- Closes the rear of a small crank drive, carries its stepper and holds the sensor that sees the shutter shut.
- Datum: the crank's axis, on the rear ends of two support blocks; seen from the front.
- Support blocks: 60 to 72 mm either side, 52 mm high, drilled for M4 at x = ±66, y = ±21.
- Motor behind: 42.3 mm square, pilot 22 mm, M3 on a 31 mm square, 0.37 kg, 0.4 N m peak.
- Two link screws with 9 mm heads, at x = ±27.75, must be reached from behind with the motor fitted.
- Sensor: M8 x 1, 24 mm long, range 2.5 mm. It looks down at x = 17, 37 mm in front of the datum, on a slider whose top is at y = 20.
- A 36 mm motor runs past, front to rear, its axis at x = -72, y = 47.5.
- Dry, enclosed. 300 a year.

Motor, supports and sensor all refer to the crank's axis, so one piece locates them: 3 mm 304 sheet, laser cut, with a single bent arm.

The plate is 144 x 52 mm, the full outline of the two supports. Its top edge stays 3.5 mm clear of the neighbouring motor. Four 4.5 mm holes take the long screws through the supports.

Two 11 mm holes at ±27.75 mm let a driver reach the link screws. Their edges start at 22.25 mm, just outside the motor's 21.15 mm half width, so the motor can stay on.

The arm is 22 mm wide. It rises to y = 33 and bends forward over the slider. The sensor screws into an M8 x 1 thread there. The 3 mm sheet gives it three turns, and a locknut holds the set gap. Motor torque and weight hardly stress the plate.

CAD program (CadQuery, mm):

```python
"""Shutter plate. Its arm holds the leaf sensor."""

import math
import cadquery as cq

SHEET = 2
PLATE = 3
CLEAR = {3: 3.4, 4: 4.5, 5: 5.5, 6: 6.6, 8: 9}
FRAME_Y = (174, 503)
BULKHEAD_Y = FRAME_Y[0] + SHEET
THICK_PLATE = 16
MOTOR_PLATE = 10
PLATE_GAP = 22
SENSOR_D = 8
GEARBOX_Y = BULKHEAD_Y + SHEET + THICK_PLATE
CRANK_R = 12
CRANK_SHUT = 125
LINK_L = 36
ROD_Y = 238
SUPPORT = (12, 49, 52)
SUPPORT_X = 60
SUPPORT_SCREWS = 21
LEAF_SENSOR_X, LEAF_SENSOR_ARM = 17, (22, 33, 46)  # over the right slider's inner edge while the leaves are shut; the arm's width, top and reach
NEMA17 = (42.3, 48, 31, 22)


def polar(radius, degrees, about=(0, 0)):
    return about[0] + radius * math.cos(math.radians(degrees)), about[1] + radius * math.sin(math.radians(degrees))


def slider_x(crank):
    x, z = polar(CRANK_R, crank)
    return x + math.sqrt(LINK_L**2 - z**2)


SLIDER_X = slider_x(CRANK_SHUT)
GEARBOX_BACK = GEARBOX_Y + PLATE_GAP + MOTOR_PLATE

wide, top, reach = LEAF_SENSOR_ARM

arm = (
    cq.Workplane("YZ", origin=(LEAF_SENSOR_X - wide / 2, 0, 0))
    .moveTo(0, -PLATE)
    .lineTo(top - 2 * PLATE, -PLATE)
    .tangentArcPoint((top, PLATE), relative=False)
    .lineTo(top, reach)
    .lineTo(top - PLATE, reach)
    .lineTo(top - PLATE, PLATE)
    .tangentArcPoint((top - 2 * PLATE, 0), relative=False)
    .lineTo(0, 0)
    .close()
    .extrude(wide)
)
sensor_hole = (
    cq.Workplane("XZ", origin=(0, top, 0))
    .center(LEAF_SENSOR_X, GEARBOX_BACK + SUPPORT[1] - ROD_Y)
    .circle(SENSOR_D / 2)
    .extrude(PLATE)
)

plate = (
    cq.Workplane("XY")
    .rect(2 * (SUPPORT_X + SUPPORT[0]), SUPPORT[2])
    .extrude(-PLATE)
    .edges("|Z")
    .fillet(2)
    .union(arm)
    .cut(sensor_hole)
    # NEMA 17
    .pushPoints([(0, 0)])
    .hole(NEMA17[3] + 0.3, PLATE)
    .rarray(NEMA17[2], NEMA17[2], 2, 2)
    .hole(CLEAR[3], PLATE)
    .rarray(2 * SUPPORT_X + SUPPORT[0], 2 * SUPPORT_SCREWS, 2, 2)
    .hole(CLEAR[4], PLATE)
    .pushPoints([(-SLIDER_X, 0), (SLIDER_X, 0)])
    .hole(11, PLATE)  # reach the links' screws
)

result = plate
```
